Water enters a pool cleaner through a pipe that turns with the hose. Heights are from the lower face of its bearing.

- Bearing: 40 x 52 x 7 mm with plastic rings; the outer ring is held down from above.
- Housing below: a bore of 38.3 mm at -23.8, widening to 38.8 mm at -4. The pipe must seal in it without rubbing; a leak of 0.1 L/s is allowed. From -3.5 to 0 there is room 49 mm across.
- Fixed nut round the pipe, from +24 to +38: bore 39.6 mm at its narrowest.
- Hose cuff from +38 up: soft, for a nominal 38 mm tail, with a 12 mm clamp centred at +56. Under the clamp it has an inner bead 0.55 mm high, ramped below and square on top, at +57.7.
- Flow 1.1 L/s at 0.4 bar, at worst 1 bar, which lifts the pipe with 115 N.
- Chlorinated water; 150,000 a year.

The pipe must turn freely while pressure lifts it, so a collar carries the lift and a narrow gap does the sealing.

- **Collar:** 43 mm across and 2.5 mm thick, under the bearing's inner ring. 115 N on about 196 mm² is 0.6 MPa.
- **Seal:** the tail follows the housing's taper with 0.15 mm of clearance over about 19 mm. At 0.4 bar that gap passes about 0.06 L/s.
- **Bearing seat:** eight low ribs give 0.045 mm of interference on the radius, and crush where a moulded seat comes out tight.
- **Hose end:** 37.8 mm at the top, growing downward for draft. A groove 0.55 mm deep takes the cuff's bead, and its square upper shoulder stops the cuff from pulling off.
- **Bore:** 32.6 mm at the top and 34.5 mm at the bottom.
- **Making:** injection moulded in acetal, parted at the collar so that no flash crosses the seal or the bearing seat. Two slides form the groove.

CAD program (CadQuery, mm):

```python
"""Swivel stub. The bearing's lower face, from which the brief counts heights, lies at z = 208.8."""

import math
import cadquery as cq

WALL = 2.5
LEAST_DRAFT = 0.55
GRIP = 0.045
BEAD = 0.55  # of the cuff, in the stub's groove under the clamp
STUB_R, STUB_BORE, STUB_Z, STUB_TOP = 19, 16.3, 186, 284  # 38 mm hose tail
SWIVEL_BEARING, SWIVEL_BEARING_Z = (40, 52, 7), 208.8  # ball bearing 6808
CRUSH = 0.2  # both its rings sit on eight low ribs, which give where a moulded seat comes out tight
COLLAR_R = 21.5
COLLAR_Z = SWIVEL_BEARING_Z - WALL
CLAMP_Z = 265


def tan(degrees):
    return math.tan(math.radians(degrees))


def turned(points):
    """A solid of revolution from (radius, place along the axis)."""
    return cq.Workplane("XZ").polyline(points).close().revolve(360, (0, 0, 0), (0, 1, 0))


def stub_radius(z):
    """The stub narrows upward to the size of the hose."""
    return STUB_R + (STUB_TOP - z) * tan(0.75) - 0.1


def tail_radius(z):
    """The stub's tail narrows downward, and so does the bore round it."""
    return STUB_R + (z - STUB_Z) * tan(0.75)


def bead_line():
    """The stub's groove from below."""
    return [(stub_radius(CLAMP_Z + z) - depth, CLAMP_Z + z) for z, depth in ((-3.5, 0), (-1, BEAD), (1.5, BEAD), (1.55, 0))]


def crush_ribs(wall, rise):
    """The ribs on a seat of the swivel's bearing, with a lead-in; they stand out from the wall by rise."""
    low, top = SWIVEL_BEARING_Z - 0.5, SWIVEL_BEARING_Z + SWIVEL_BEARING[2]
    ring = turned([(wall - 3 * rise, low), (wall + rise, low), (wall + rise, top - 1.5), (wall - 3 * rise, top)])
    bars = cq.Workplane("XY", origin=(0, 0, low)).polarArray(20, 0, 360, 8).rect(10, 1.2).extrude(top - low)
    return ring.intersect(bars)


def make_swivel_stub():
    seat, top = SWIVEL_BEARING[0] / 2 + GRIP - CRUSH, SWIVEL_BEARING_Z + SWIVEL_BEARING[2]
    stub = turned([
        (STUB_BORE + 0.95, STUB_Z),
        (STUB_R - 0.5, STUB_Z),
        (tail_radius(STUB_Z + 0.8), STUB_Z + 0.8),
        (tail_radius(COLLAR_Z), COLLAR_Z),
        (COLLAR_R, COLLAR_Z),
        (COLLAR_R, SWIVEL_BEARING_Z),
        (seat, SWIVEL_BEARING_Z),
        (seat - SWIVEL_BEARING[2] * tan(LEAST_DRAFT), top),
        (stub_radius(top + 1), top + 1),
        *bead_line(),
        (stub_radius(STUB_TOP - 1.5), STUB_TOP - 1.5),
        (STUB_R - 1, STUB_TOP),
        (STUB_BORE - 0.02, STUB_TOP),
    ])
    return stub.union(crush_ribs(seat, CRUSH))


result = make_swivel_stub()
```
